The head of our wooden robot is a box that a child pushes together, and this is its side wall. There are two to a head, 100,000 a year.

Heights count from the head's lower edge, depth from the wall's middle. A face and a back panel, both 2.5 mm thick and 24.5 mm tall, stand with their inner faces 5 mm either side of the middle. Each has a slot 2.65 mm wide and 7.4 high, centred at height 15.9.

The head's floor and top are 2.5 mm thick, with undersides at 0 and 19.1; each sends a central tab, 4.6 mm wide, into this wall. A bar that carries the ears, 2.5 mm thick and 10.8 high, passes through at the middle of the depth, centred at height 11.3.

The whole head weighs about 6.5 g, and nothing else loads it beyond the push of assembly. From the front, the wall's top edge must stay hidden.

Five neighbours meet in a wall only 10 mm deep, so the job is to keep enough wood between their slots. It's 2.5 mm plywood, cut by laser.

The slot for the ear bar is 10.7 mm high, 0.1 mm under the bar, which therefore grips. It leaves 3.7 mm of wood on each side, 3.4 mm below and 2.4 mm above, up to the slot for the head's top. The floor's slot lies so low that it opens at the lower edge. It is a notch there, and still grips the tab by its two ends.

The wall is 22.7 mm high. That keeps 1.0 mm of wood over the upper slot, and stays 1.8 mm below the top of the face.

A tab 7.5 mm wide at each end holds face and back by friction. The tabs are 3 mm long, so they stand 0.5 mm proud of the panels and show as small raised bars.

The model, in FreeCAD:

```python
"""Head side."""

import FreeCAD as App
import Part
from FreeCAD import Vector

PLY = 2.5
SLOT = PLY + 0.15  # takes the thickest sheet; a tab grips by its cut edges
GRIP = 0.1  # tab over slot, with the kerf set by a trial cut in each lot of sheet
LEAD = 0.3  # lead-in of tabs
HEAD_INNER_D = 10
HEAD_SIDE_H, HEAD_TOP_Z, HEAD_TAB = 22.7, 19.1, 4.5
FACE_TAB, FACE_TAB_Z, FACE_TAB_PROUD = 7.4, 15.9, 0.5
EAR_Z = 11.3
EAR_BAR_H = 10.8


def tab(width, length=PLY):
    """A tab for a slot of that width; it stands on the origin and points along +y."""
    half = (width + GRIP) / 2
    points = [(-half, 0), (half, 0), (half, length - LEAD), (half - LEAD, length), (LEAD - half, length), (-half, length - LEAD)]
    outline = Part.makePolygon([Vector(x, y, 0) for x, y in points + points[:1]])
    return Part.Face(outline).extrude(Vector(0, 0, PLY))


def slot(width, height, y):
    """A cutter through the sheet, centred on x = 0 and the given y."""
    return Part.makeBox(width, height, PLY, Vector(-width / 2, y - height / 2, 0))


side = Part.makeBox(HEAD_INNER_D, HEAD_SIDE_H, PLY, Vector(-HEAD_INNER_D / 2, 0, 0))
tabs = []
for end in (-1, 1):
    face_tab = tab(FACE_TAB, PLY + FACE_TAB_PROUD)
    face_tab.Placement = App.Placement(Vector(end * HEAD_INNER_D / 2, FACE_TAB_Z, 0), App.Rotation(Vector(0, 0, 1), -end * 90))
    tabs.append(face_tab)
side = side.multiFuse(tabs).removeSplitter()

for y in (PLY / 2, HEAD_TOP_Z + PLY / 2):
    side = side.cut(slot(HEAD_TAB, SLOT, y))
side = side.cut(slot(SLOT, EAR_BAR_H - GRIP, EAR_Z))

result = side
Part.show(result)
```
